This part carries one side of a framed solar panel, sloping 30 degrees from vertical. It hangs from a pivot on an upright and is held at the foot by a strut, with M8 bolts 1,000 mm apart.

Measured from each pivot, the neighbour's flange has its inner face 17 mm away, and the arm must turn inside it when the frame folds. The corner nuts sit on the arm's inner side; nut and bolt end stand up to 9.4 mm off it.

The panel's frame crosses the arm near both ends. Its fixing slots are 820 to 990 mm apart along the arm, 9 mm wide, in a 2 mm flange. M8 carriage bolts with an 8 mm square neck, 5 mm long, go through them, and a socket 18 mm across its outside must reach their nuts past the corner nuts.

Each fixing brings about 200 N square to the arm, either way. Expect rain and frost. Quantity: 20,000 a year.

One face has to lie under the panel and another has to take the pivots, which makes an angle: 35 x 35 x 3 mm in 6061-T6, extruded, sawn, routed, drilled and anodised black.

The pivots are 20 mm from the heel and 12 mm from the ends. A square corner would reach 19 mm from the pivot and foul the neighbour's flange. Rounded to 8 mm, it reaches 16 mm.

Three slots at each end, 28 x 9 mm, have their centres 13, 48 and 83 mm from the pivot. The square necks move 8.3 mm each way, so hole distances from 817 to 990 mm fit, and the slots' sides keep the bolts from turning. The slots' centre line is 21.5 mm from the outer side, which lets the socket just pass the corner nuts.

The worst fixing is 91 mm from a pivot: 200 N gives 18 N m, or 20 MPa at a slot. That leaves ample room for the twist an open angle gets from an offset load.

The model, in CadQuery:

```python
"""Arm."""

import cadquery as cq

ARM_SPAN = 1000  # spans are between pivots
LEG = 35
WALL = 3
ROOT_R = 1
EDGE_R = 0.5  # all other corners of the extrusions
GAUGE = 20  # heel to pivot on arm and strut: a free edge then turns inside its neighbour's flange
END = 12  # pivot to sawn end
CORNER_R = 8
HOLE_D = 9  # M8 clearance, ISO 273 medium; also the width of all slots
SLOT_L = 28
SLOT_COUNT = 3  # at each end
ARM_SLOT_FIRST, ARM_SLOT_PITCH = 13, 35  # from a pivot; for panel frames with the usual 9 x 14 slots, 820 to 990 apart
ARM_SLOT_Y = 21.5  # a socket on a panel nut passes the corner nuts


def slot_places(span, first, last, pitch, y):
    """A row from each pivot."""
    return sorted((x, y) for k in range(SLOT_COUNT) for x in (first + k * pitch, span - last - k * pitch))


ARM_SLOTS = slot_places(ARM_SPAN, ARM_SLOT_FIRST, ARM_SLOT_FIRST, ARM_SLOT_PITCH, ARM_SLOT_Y)


def angle_section(flange):
    heel = INSIDE - flange
    return [(0, heel, EDGE_R), (LEG, heel, EDGE_R), (LEG, INSIDE, EDGE_R),
            (WALL, INSIDE, ROOT_R), (WALL, heel + LEG, EDGE_R), (0, heel + LEG, EDGE_R)]


INSIDE = WALL - GAUGE  # the inner face of an angle's second flange; the pivots lie at z = 0


def profile(corners, start, end):
    """An extrusion along x, sawn at start and end."""
    body = (
        cq.Workplane("YZ", origin=(start, 0, 0))
        .polyline([(y, z) for y, z, _ in corners])
        .close()
        .extrude(end - start)
    )
    for y, z, radius in corners:
        body = body.edges(cq.NearestToPointSelector(((start + end) / 2, y, z))).fillet(radius)
    return body


span = ARM_SPAN
slots = ARM_SLOTS
flange = WALL

length = span + 2 * END
part = profile(angle_section(flange), -END, span + END)

# the side flange: rounded free corners and bolt holes
side_outline = (
    cq.Workplane("XY")
    .box(length, 4 * LEG, 2 * LEG)
    .edges("|Y")
    .fillet(CORNER_R)
    .translate((span / 2, 0, INSIDE - flange))
)
bolt_holes = (
    cq.Workplane("XZ")
    .pushPoints([(0, 0), (span, 0)])
    .circle(HOLE_D / 2)
    .extrude(LEG, both=True)
)
part = part.intersect(side_outline).cut(bolt_holes)

# the second flange: rounded free corners and slots
second_outline = (
    cq.Workplane("XY")
    .box(length, 2 * LEG, 4 * LEG)
    .edges("|Z")
    .fillet(CORNER_R)
    .translate((span / 2, 0, 0))
)
slot_cuts = cq.Workplane("XY").pushPoints(slots).slot2D(SLOT_L, HOLE_D).extrude(-LEG)
part = part.intersect(second_outline).cut(slot_cuts)

result = part
```
